Clockwise propeller blade, seen from above, for a delivery drone: two to a rotor and four to an aircraft, so 480 a year. The drive turns at up to 3,870 rpm, and each blade then lifts 50 N. The propeller is 736 mm across.

Each blade swings on an upright steel sleeve of 7 mm diameter, 28 mm from the rotor's axis. It lies between two washers, 20 mm across, with 6.2 mm between them. Spin straightens the blade; for transport it is laid back 90 degrees to either side. There it must rest on the hub's middle block, whose flat end is 12.9 mm from the pivot towards the rotor's axis and reaches 12 mm to each side.

It flies in rain. Blades get broken, and a spare has to match the one it replaces.

Spin pulls on this blade far harder than lift does. At about 58 g, with its centre of gravity 159 mm from the rotor's axis, it pulls 0.058 × 0.159 × 405² = 1.5 kN at the pivot.

So the root is a plain round eye of 12 mm radius and 6 mm thickness with a 7.2 mm bore. Beside the bore 101 mm² remain, at 15 MPa. Lift alone would put about 50 × 0.22 = 11 N m, or 70 MPa, on the neck; spin relieves part of that. The eye has 0.2 mm of play between the washers and swings freely. Its neck flares by 4 degrees a side, and that flank stops on the edge of the hub's block when the blade is folded.

From the pivot to the tip is 340 mm. The blade is widest, 53 mm, at 112 mm out. Its pitch falls from 20.5 degrees to 7.5 at the tip, because the tip moves faster. Thickness falls from 6 to 1.4 mm to save mass where spin counts most.

Injection moulding gives spares the same twist every time. PA6-GF30 is tough and mouldable but loses stiffness when damp, so thrust and bending must be tested wet.

The part in build123d (millimetres):

```python
"""Blade CW."""

import functools
import math
from build123d import *

SLEEVE_D = 7
BLADE_ROOT_R = 12
BLADE_ROOT_T = 6
BLADE_NECK = 14
BLADE_FLARE = 4
BLADE_NOSE = 0.8  # how far the round of the leading edge stands out, at most
neck_half = lambda x: BLADE_ROOT_R / math.cos(math.radians(BLADE_FLARE)) + x * math.tan(math.radians(BLADE_FLARE))
BLADE = [(BLADE_NECK, 2 * neck_half(BLADE_NECK), BLADE_ROOT_T, BLADE_ROOT_T, 0, 0), (34, 31, 4, 5.6, 6, 0.3), (56, 42, 2, 5, 15, 1), (82, 51, 1.2, 4.5, 20.5, 1.8), (112, 53, 1, 4.2, 18, 2),
         (145, 52, 1, 4, 15, 2), (180, 48, 1, 3.6, 12.5, 1.8), (215, 43, 1, 3.2, 11, 1.6), (250, 37, 1, 2.8, 9.5, 1.3), (280, 32, 1, 2.5, 8.5, 1.1), (305, 27, 1, 2.2, 8, 0.8), (325, 21, 1, 1.8, 7.5, 0.5), (340, 11, 1, 1.4, 7.5, 0.2)]
CUT = Mode.SUBTRACT


def outline(points):
    """A face within the points; a third number rounds that corner."""
    area = sum(a[0] * b[1] - a[1] * b[0] for a, b in zip(points, points[1:] + points[:1]))
    points = points if area > 0 else points[::-1]
    corners, edges = [Vector(p[:2]) for p in points], []
    ends = [[c, c] for c in corners]
    for k, (c, point) in enumerate(zip(corners, points)):
        if len(point) > 2:
            back, on = (corners[k - 1] - c).normalized(), (corners[(k + 1) % len(corners)] - c).normalized()
            half = math.acos(back.dot(on)) / 2
            ends[k] = [c + way * (point[2] / math.tan(half)) for way in (back, on)]
            edges.append(Edge.make_three_point_arc(ends[k][0], c + (back + on).normalized() * (point[2] / math.sin(half) - point[2]), ends[k][1]))
        else:
            edges.append(None)
    lines = [Edge.make_line(a[1], b[0]) for a, b in zip(ends, ends[1:] + ends[:1])]
    return Face(Wire([e for pair in zip(edges, lines) for e in pair if e]))


def polar(r, angle, side=0):
    c, s = math.cos(math.radians(angle)), math.sin(math.radians(angle))
    return (r * c - side * s, r * s + side * c)


def blade_line(row, side):
    """Points across a blade from its leading edge: side 1 is the back, -1 the face, 0 midway."""
    x, width, edge, thick, pitch, camber = row
    points = []
    for u in (0, 0.08, 0.2, 0.35, 0.55, 0.78, 1):
        y = width * (0.5 - u)
        fullness = u ** 0.7 * (1 - u) / 0.316
        points.append((x, y, y * math.tan(math.radians(pitch)) + camber * 4 * u * (1 - u) + side * (edge + (thick - edge) * fullness) / 2))
    return points


def across(points):
    return Edge.make_spline([Vector(p) for p in points], parameters=[(p[1] - points[0][1]) / (points[-1][1] - points[0][1]) for p in points])


@functools.cache
def make_blade_ccw():
    sections = []
    for row in BLADE:
        back, face = blade_line(row, 1), blade_line(row, -1)
        rounded = Vector(blade_line(row, 0)[0]) + Vector(0, min(row[2] / 2, BLADE_NOSE) - 0.05, 0)
        nose = Edge.make_line(face[0], back[0]) if row is BLADE[0] else Edge.make_three_point_arc(face[0], rounded, back[0])
        sections.append(Wire([across(back), Edge.make_line(back[-1], face[-1]), across(face[::-1]), nose]))
    tx, ty = polar(BLADE_ROOT_R, 90 + BLADE_FLARE)
    with BuildPart() as blade:
        with BuildSketch():
            Circle(BLADE_ROOT_R)
            add(outline([(tx, ty), (tx, -ty), (BLADE_NECK, -neck_half(BLADE_NECK)), (BLADE_NECK, neck_half(BLADE_NECK))]))
            Circle(SLEEVE_D / 2 + 0.1, mode=CUT)
        extrude(amount=BLADE_ROOT_T / 2, both=True)
        add(Solid.make_loft(sections))
    return blade.part


with BuildPart() as blade:
    add(make_blade_ccw().mirror(Plane.XZ))

result = blade.part
```
